Heat from a laser welding head should not flow into the robot's wrist, so this piece lies in the joint between them. On the wrist's side is an aluminium disc, 90 mm across, with a central recess 25 mm wide and 3 mm deep. On the head's side is an 86 mm flange, 6 mm thick, with a recess 32 mm wide and 10 mm deep. The two must stay centred on each other. Four M5 x 20 screws on a 72 mm circle pass through the flange and need at least 7.5 mm of thread in the wrist's disc. A hard stop bends the joint with about 20 N m. 400 a year.

I need a stiff insulator that keeps its thickness under clamped screws, and phenolic laminate does that. The screws leave 20 - 6 - 7.5 = 6.5 mm for it; I use 6 mm. Over about 5,000 mm² of contact, with a conductivity near 0.25 W/(m K), that gives 0.006 / (0.25 × 0.005) = 4.8 K/W. The four steel screws still bridge it and pass heat of the same order, so it slows the flow and does not stop it. It is no electrical barrier either.

The disc is turned to 90 mm, with a spigot on each side to centre the joint: 24.9 mm for the wrist and 31.9 mm for the head. Both are 2.5 mm long, short of the recesses' floors, so that the flat faces carry the clamp load. Four 5.5 mm holes pass the screws.

CAD program (CadQuery, mm):

```python
"""Insulating disc."""

import cadquery as cq

CLEAR = {3: 3.4, 4: 4.5, 5: 5.5, 6: 6.6, 8: 9, 10: 11, 16: 18, 20: 22}
DISC_D = 90
DISC_PCD = 72
EDGE = 0.5  # lead-in chamfer on each square outer corner

# against heat only: its steel screws join the head to the arm
disc = (
    cq.Workplane("XY", origin=(0, 0, 95))
    .circle(DISC_D / 2)
    .extrude(101 - 95)
    .edges("%CIRCLE")
    .chamfer(EDGE)
)

# spigots above and below
disc = (
    disc.faces(">Z")
    .workplane(origin=(0, 0, 0))
    .circle((32 - 0.1) / 2)
    .extrude(103.5 - 101)
    .faces("<Z")
    .workplane(origin=(0, 0, 0))
    .circle((25 - 0.1) / 2)
    .extrude(95 - 92.5)
    .faces("<Z or >Z")
    .edges()
    .chamfer(EDGE)
)

# screw holes
disc = (
    disc.faces(">Z")
    .workplane(origin=(0, 0, 0))
    .polarArray(DISC_PCD / 2, 45, 360, 4)
    .hole(CLEAR[5])
)

result = disc
```
